Each of a spraying drone's legs leans outward 20° from upright between a moulded socket under the body and a fitting on the runner. Both are bored 20.25 mm, and their stops are 340 mm apart. The lower fitting grips 29 mm and the upper one 35 mm. A third fitting ties a level brace to the leg, with its axis 119 mm above the lower stop, and holds the leg by a 2.9 mm thread-forming screw from the side, 8 mm lower. A radar's 2.5 mm lead, with a small plug, comes out of the brace from inboard and must climb inside the leg to the body. On its way it passes over an M3 bolt that crosses the brace on its axis, 21.5 mm inboard of the leg's axis. In a hard landing a leg takes 500 N upward at the runner's axis, 12 mm below the lower stop. 8,000 a year.

The lead has to climb inside, so the leg is a tube, and the two bores make it 20 mm. It is sawn to 340 mm so that both ends stand on their stops and the landing load does not rest on the clamps.

For the wall I assume that the brace gives no help. The runner's axis then lies 108 mm outboard of the upper socket's mouth, and 500 N makes 54 N m there. With a 1.5 mm wall the section modulus is 375 mm³ and the stress 144 MPa, about 60% of what 6061-T6 yields at.

The lead enters by an 8 mm hole in the inboard wall, 127 mm up. That is 8 mm above the brace's axis, inside the fitting. A 2.4 mm pilot hole at 111 mm, also through one wall, takes the fixing screw. Anodising protects the tube from spray.

CAD program (CadQuery, mm):

```python
"""Leg. z runs up from its lower end; the radar's lead enters by the hole behind the brace."""

import math
import cadquery as cq

PILOT = 2.4
SEAT = 370
LEAD_HOLE = 8
TUBE_D = 20
TUBE_WALL = 1.5
LEG_SPLAY = 20
SKID_Z = 18
BRACE_Z = 141
LEG_AXIS = (SEAT - SKID_Z) / math.cos(math.radians(LEG_SPLAY))
LEG_LENGTH = 340
LEG_STOP = 12
TEE_SCREW_AT = -8

BRACE_AT = (SEAT - BRACE_Z) / math.cos(math.radians(LEG_SPLAY))
LEAD_HOLE_AT = LEG_AXIS - LEG_STOP - BRACE_AT + 8  # above the brace's axis, so that the radar's lead passes over the bolt through the brace
LEG_PIN_AT = LEG_AXIS - LEG_STOP - BRACE_AT + TEE_SCREW_AT

lead_hole = cq.Workplane("YZ").center(0, LEAD_HOLE_AT).circle(LEAD_HOLE / 2).extrude(-20)
pin_hole = cq.Workplane("XZ").center(0, LEG_PIN_AT).circle(PILOT / 2).extrude(-20)

leg = (
    cq.Workplane("XY")
    .circle(TUBE_D / 2)
    .circle(TUBE_D / 2 - TUBE_WALL)
    .extrude(LEG_LENGTH)
    .cut(lead_hole)
    .cut(pin_hole)
)

result = leg
```
